This core of an outdoor insect-killing lantern holds two bare wires at about 1,000 V, glows from four UV LEDs inside (radius 12.8, up to z = 14.2), and keeps rain from an 18.6 x 68 mm cell on its axis, top at z = 55.7. With z = 0 on the top of its circuit board (screws at radius 25.3, 65° and 245°), it hangs from a deck at z = 58.7 by four 2.2 mm screws at radius 12.5 (45° and every 90°), a 2.4 mm dowel at (0, -12) and a 33 x 1.5 mm O-ring, with leads passing at (0, 11.6); the 0.4 mm wires, coiled 8% tighter than they sit and 3 mm apart at radius 19.6, start in 1.7 mm crimp barrels at -20° and 160°, collars at z = 5.5. Below, a lamp cover at z = -4 brings a 58 x 1.5 mm O-ring and six screws at radius 33.2 (45° and 110°, repeated every 120°), inside a 38 mm radius bore; build 200,000 a year.

Light must pass and sparks must not set it alight, so I mould it in frosted V0 polycarbonate, 1.6 mm thick. The core forms the bore, and four slides form the outside down to the floor's edge. Slides could not release the lugs, so these and the wall below the floor draw straight down out of the fixed cavity, once the slides are back.

Eight fins reach a radius of 20.2 mm. Notches 0.9 mm high, cut to 19.4 mm, seat the wires wherever they cross, and hold them over 2 mm clear of the tube. Between fins it is the wires' own curl that keeps this gap; strung straight, they would come within about 1 mm. Two pegs at the top tie off their free ends.

The floor falls from z = 8.4 at the tube to 6 at its edge, so water runs outward. Each crimp barrel sits in a 7 mm wide boss that rises to 9.5, above that water.

Inside, four rails stop the cell short of the LEDs and run down as feet for the board. Six lugs take the cover's screws outside its O-ring and reach to about 0.2 mm from the surrounding bore, which centres the lower end. The upper O-ring lies in a 1.15 mm groove.

The model, in FreeCAD:

```python
"""Former."""

import FreeCAD as App
import Part
from FreeCAD import Vector
from math import cos, radians, sin, sqrt, tan

WALL, CLEAR_WALL = 1.8, 1.6  # ASA and PC walls
DRAFT = tan(radians(1))
PILOT_D = 1.75
PILOT_L = 6
BOSS_D = 4.6
GLAND = 1.15
GLAND_W = 1.95
CAGE_H = 60.5
DRUM_R = 39.8
DECK_Z = CAGE_H - WALL
BORE_R = DRUM_R - WALL
LEAD_HOLE, LEAD_SLOT, DOWEL, DOWEL_D = (0, 11.6), (11.2, 4.2), (0, -12), 2.4  # the loom's plug passes the slot; a dowel keys the former
FINS, FIN_R, FIN_T, FIN_TOP_Z, NOTCH_R, NOTCH_W = 8, 20.2, 1.4, 56, 19.4, 0.9
NECK_R, FLOOR_Z, SKIRT_R, EAVES_Z = 16.6, 8.4, 30.7, 6  # the floor falls outward from the tube to its eaves, so water drains
WIRE_D, GRID_LEAD, GRID_Z, GRID_END = 0.4, 6, 10.5, 7 * 360 + 90  # two wires side by side, so turns lie half a lead apart
PEG_D = 2
PEG_R = 21.3
GRID_R, WRAP_R = NOTCH_R + WIRE_D / 2, (PEG_D + WIRE_D) / 2
PEG_Z = GRID_Z + GRID_LEAD * GRID_END / 360 + WRAP_R
WIRE_BEND_R = 0.6
FOOT_AT, FOOT_D, FOOT_Z = -18, 7, 9.5  # the raised boss from which each wire starts, four pin barrels across
BARREL_D = 1.7
BARREL_L = 4
CELL_D = 18.6
ZAPPER_IN_R = 10.5
COVER_TOP_Z = -4
SKIRT_Z = COVER_TOP_Z + GLAND
TABS = 3


def polar(r, angle):
    return r * cos(radians(angle)), r * sin(radians(angle))


def spoke(angle, r, across):
    """A place r out along a spoke, and to its left."""
    (x, y), (dx, dy) = polar(r, angle), polar(across, angle + 90)
    return x + dx, y + dy


CORE_SCREWS = [polar(12.5, a) for a in (45, 135, 225, 315)]
COVER_SCREW_R, COVER_SCREW_AT = 33.2, (45, 110)  # outside the O-ring; this pair of angles repeats every 120 degrees
ZAPPER_SCREWS = [polar(25.3, a) for a in (65, 245)]
GRID_TAILS = [spoke(FOOT_AT + a, GRID_R, -WIRE_BEND_R) for a in (0, 180)]


def on_grid(angle):
    """The first grid wire's centre, at an angle round the former."""
    return Vector(*polar(GRID_R, angle), GRID_Z + GRID_LEAD * angle / 360)


def polygon(*corners):
    """A closed wire through (x, y, z) corners."""
    return Part.makePolygon([Vector(*c) for c in corners + corners[:1]])


def arc(start, end, centre):
    """The shorter arc from start to end about a centre."""
    middle = (start + end - centre * 2).normalize() * start.distanceToPoint(centre)
    return Part.Arc(start, centre + middle, end).toShape()


def turned(*outline):
    """An outline of (r, z) corners turned about Z."""
    face = Part.Face(polygon(*[(r, 0, z) for r, z in outline]))
    return face.revolve(Vector(0, 0, 0), Vector(0, 0, 1), 360)


def drafted(d, tip, root):
    """A boss or core pin of diameter d at its tip, which grows toward its root."""
    return turned((0, tip), (d / 2, tip), (d / 2 + abs(root - tip) * DRAFT, root), (0, root))


def tapered(half, height, inset=0):
    """A solid that narrows with the draft, from half its outline at a given inset, mirrored across the X axis."""
    end = half(abs(height) * DRAFT).translated(Vector(0, 0, height))
    solid = Part.makeLoft([half(inset), end], True, True)
    return solid.fuse(solid.mirror(Vector(0, 0, 0), Vector(0, 1, 0))).removeSplitter()


def boss(tip, root, depth=PILOT_L):
    """A screw boss with its pilot hole, as (solid, hole)."""
    end = tip + (depth if root > tip else -depth)
    return drafted(BOSS_D, tip, root), turned((0, tip), (PILOT_D / 2, tip), (PILOT_D / 2 - 0.6 * DRAFT * depth, end), (0, end))


def tube_r(z):
    return NECK_R + (FIN_TOP_Z - z) * 0.7 * DRAFT


def copies(part, places):
    """A part at each of a list of placements."""
    shapes = []
    for place in places:
        shape = part.copy()
        shape.Placement = place.multiply(part.Placement)
        shapes.append(shape)
    return shapes


def ring(count, r=0, start=0):
    """Places spaced evenly about Z, each turned to face outward."""
    angles = [start + 360 * i / count for i in range(count)]
    return [App.Placement(Vector(*polar(r, a), 0), App.Rotation(Vector(0, 0, 1), a)) for a in angles]


def points(places):
    return [App.Placement(Vector(x, y, 0), App.Rotation()) for x, y in places]


def edge_round(shape, z):
    """The edge centred nearest to a height on the Z axis."""
    return min(shape.Edges, key=lambda e: e.CenterOfMass.distanceToPoint(Vector(0, 0, z)))


roof, bore, groove = DECK_Z - CLEAR_WALL, SKIRT_R - CLEAR_WALL, NECK_R - 0.15

fin_z = FLOOR_Z - 1
fin = Part.Face(polygon(
    (NECK_R - 0.2, -FIN_T / 2 - 0.15, fin_z), (FIN_R, -FIN_T / 2, fin_z),
    (FIN_R, FIN_T / 2, fin_z), (NECK_R - 0.2, FIN_T / 2 + 0.15, fin_z),
)).extrude(Vector(0, 0, FIN_TOP_Z - FLOOR_Z + 1))

# stops the cell short of LEDs and board, and is a foot for the board
foot_back, roof_back = NECK_R - 0.7, NECK_R - 0.2
foot_front, roof_front = CELL_D / 2 + 0.55, CELL_D / 2 + 0.05
rail = Part.makeLoft([
    polygon((foot_front, -0.5, 0), (foot_back, -0.5, 0), (foot_back, 0.5, 0), (foot_front, 0.5, 0)),
    polygon((roof_front, -1, roof), (roof_back, -1, roof), (roof_back, 1, roof), (roof_front, 1, roof)),
], True, True)
rail = rail.cut(turned((0, 0), (ZAPPER_IN_R + 0.3, 0), (CELL_D / 2, 3), (0, 3)))

# takes a cover screw, and centres the former in the surrounding bore
top = COVER_TOP_Z + PILOT_L + 1.2
inward, outward = COVER_SCREW_R - SKIRT_R + 0.8, BORE_R - 0.15 - COVER_SCREW_R


def lug_half(inset):
    """Half the lug's outline: a round with a wide web inward and a narrow one outward."""
    r, wide, narrow = BOSS_D / 2 + 0.1, 3.6 / 2, 1.6 / 2
    inner = Vector(-sqrt(r ** 2 - wide ** 2), wide, 0)
    outer = Vector(sqrt(r ** 2 - narrow ** 2), narrow, 0)
    inner_web, outer_web = inner - Vector(0, inset, 0), outer - Vector(0, inset, 0)
    inner_round, outer_round = inner * (1 - inset / r), outer * (1 - inset / r)
    webs = Part.makePolygon([
        inner_web,
        Vector(inset - inward, wide - inset, 0),
        Vector(inset - inward, 0, 0),
        Vector(outward - inset, 0, 0),
        Vector(outward - inset, narrow - inset, 0),
        outer_web,
    ])
    return Part.Wire(webs.Edges + [
        arc(outer_web, outer_round, outer),
        arc(outer_round, inner_round, Vector(0, 0, 0)),
        arc(inner_round, inner_web, inner),
    ])


# the corners beside the webs start all but sharp, and open out with the draft
lug = tapered(lug_half, top - SKIRT_Z, 0.001).translated(Vector(0, 0, SKIRT_Z))
lug = lug.fuse(drafted(BOSS_D, COVER_TOP_Z, SKIRT_Z)).cut(boss(COVER_TOP_Z, top)[1])

former = turned(
    (0, DECK_Z), (groove, DECK_Z), (groove + 0.05, DECK_Z - GLAND), (groove + GLAND_W - 0.05, DECK_Z - GLAND), (groove + GLAND_W, DECK_Z),  # O-ring groove
    (NOTCH_R, DECK_Z), (NOTCH_R + 0.05, FIN_TOP_Z), (NECK_R, FIN_TOP_Z - 0.2), (tube_r(FLOOR_Z), FLOOR_Z), (SKIRT_R, EAVES_Z), (SKIRT_R + 0.15, SKIRT_Z), (0, SKIRT_Z),
)
former = former.fuse(copies(fin, ring(FINS)))

# a notch wherever a wire crosses a fin
notch = Part.makeBox(2, 3, NOTCH_W, Vector(NOTCH_R, -1.5, -NOTCH_W / 2))
crossings = [
    App.Placement(Vector(0, 0, on_grid(a).z), App.Rotation(Vector(0, 0, 1), a + wire))
    for wire in (0, 180)
    for a in range(0, GRID_END, 360 // FINS)
]
former = former.cut(copies(notch, crossings))

# the peg on which each wire is tied off
peg_gap = Part.makeBox(2, 3, PEG_D + 1.6, Vector(NOTCH_R, -1.5, PEG_Z - (PEG_D + 1.6) / 2))
peg = drafted(PEG_D - 0.05, PEG_R, NECK_R - 0.4)
peg = peg.rotated(Vector(0, 0, 0), Vector(0, 1, 0), 90).translated(Vector(0, 0, PEG_Z))
former = former.cut(copies(peg_gap, ring(2, start=GRID_END % 360)))
former = former.fuse(copies(peg, ring(2, start=GRID_END % 360)))

# wire feet
foot_x, foot_y = GRID_TAILS[0]
foot_r = FOOT_D / 2
near_right, far_right = Vector(foot_x - 4, foot_y - foot_r, FOOT_Z), Vector(foot_x, foot_y - foot_r, FOOT_Z)
near_left, far_left = Vector(foot_x - 4, foot_y + foot_r, FOOT_Z), Vector(foot_x, foot_y + foot_r, FOOT_Z)
foot = Part.Face(Part.Wire([
    Part.LineSegment(near_right, far_right).toShape(),
    Part.Arc(far_right, Vector(foot_x + foot_r, foot_y, FOOT_Z), far_left).toShape(),
    Part.LineSegment(far_left, near_left).toShape(),
    Part.Arc(near_left, Vector(foot_x - 4 - foot_r, foot_y, FOOT_Z), near_right).toShape(),
])).extrude(Vector(0, 0, FLOOR_Z - 1.5 - FOOT_Z))
former = former.fuse(copies(foot, ring(2)))

floor_z, eaves_z = FLOOR_Z - CLEAR_WALL, EAVES_Z - CLEAR_WALL + 0.3
cavity = turned((0, roof), (NECK_R - CLEAR_WALL, roof), (tube_r(FLOOR_Z) - CLEAR_WALL, floor_z), (bore - 0.1, eaves_z),
                (bore + 0.05, SKIRT_Z), (0, SKIRT_Z))
cavity = cavity.makeFillet(1, [edge_round(cavity, floor_z)])
cavity = cavity.makeFillet(0.6, [edge_round(cavity, eaves_z)])
former = former.cut(cavity)

former = former.fuse(copies(rail, ring(4, start=45)))
for a in COVER_SCREW_AT:
    former = former.fuse(copies(lug, ring(TABS, COVER_SCREW_R, a)))


# bosses under the roof, joined to the wall
def core_half(inset):
    """Half the outline of a core boss, a rectangle with rounded corners."""
    r = BOSS_D / 2 - 0.2
    x, y = 6.2 / 2 - inset, BOSS_D / 2 - inset
    right, left = Vector(6.2 / 2 - r, BOSS_D / 2 - r, 0), Vector(r - 6.2 / 2, BOSS_D / 2 - r, 0)
    base = Part.makePolygon([Vector(-x, left.y, 0), Vector(-x, 0, 0), Vector(x, 0, 0), Vector(x, right.y, 0)])
    return Part.Wire(base.Edges + [
        arc(Vector(x, right.y, 0), Vector(right.x, y, 0), right),
        Part.LineSegment(Vector(right.x, y, 0), Vector(left.x, y, 0)).toShape(),
        arc(Vector(left.x, y, 0), Vector(-x, left.y, 0), left),
    ])


core_boss = tapered(core_half, -PILOT_L + 0.4).translated(Vector(0, 0, roof))
former = former.fuse(copies(core_boss, ring(len(CORE_SCREWS), 13.3, 45)))
former = former.cut(copies(boss(DECK_Z, roof)[1], points(CORE_SCREWS)))

post, pilot = boss(0, EAVES_Z + 0.2, PILOT_L - 0.5)
former = former.fuse(copies(post, points(ZAPPER_SCREWS))).cut(copies(pilot, points(ZAPPER_SCREWS)))

# each crimp pin is drawn home in sealant, up to its collar
former = former.fuse(copies(drafted(FOOT_D, FOOT_Z - BARREL_L, FLOOR_Z - 1), points(GRID_TAILS)))
former = former.cut(copies(drafted(BARREL_D + 0.05, FOOT_Z, FOOT_Z - BARREL_L), points(GRID_TAILS)))

former = former.cut(Part.makeCylinder(DOWEL_D / 2 + 0.1, CLEAR_WALL, Vector(*DOWEL, roof)))
lead_slot = Part.makeBox(
    *LEAD_SLOT, CLEAR_WALL,
    Vector(LEAD_HOLE[0] - LEAD_SLOT[0] / 2, LEAD_HOLE[1] - LEAD_SLOT[1] / 2, roof),
)
lead_slot = lead_slot.makeFillet(1, [e for e in lead_slot.Edges if e.BoundBox.ZLength > CLEAR_WALL / 2])
former = former.cut(lead_slot)

result = former.removeSplitter()
Part.show(result)
```
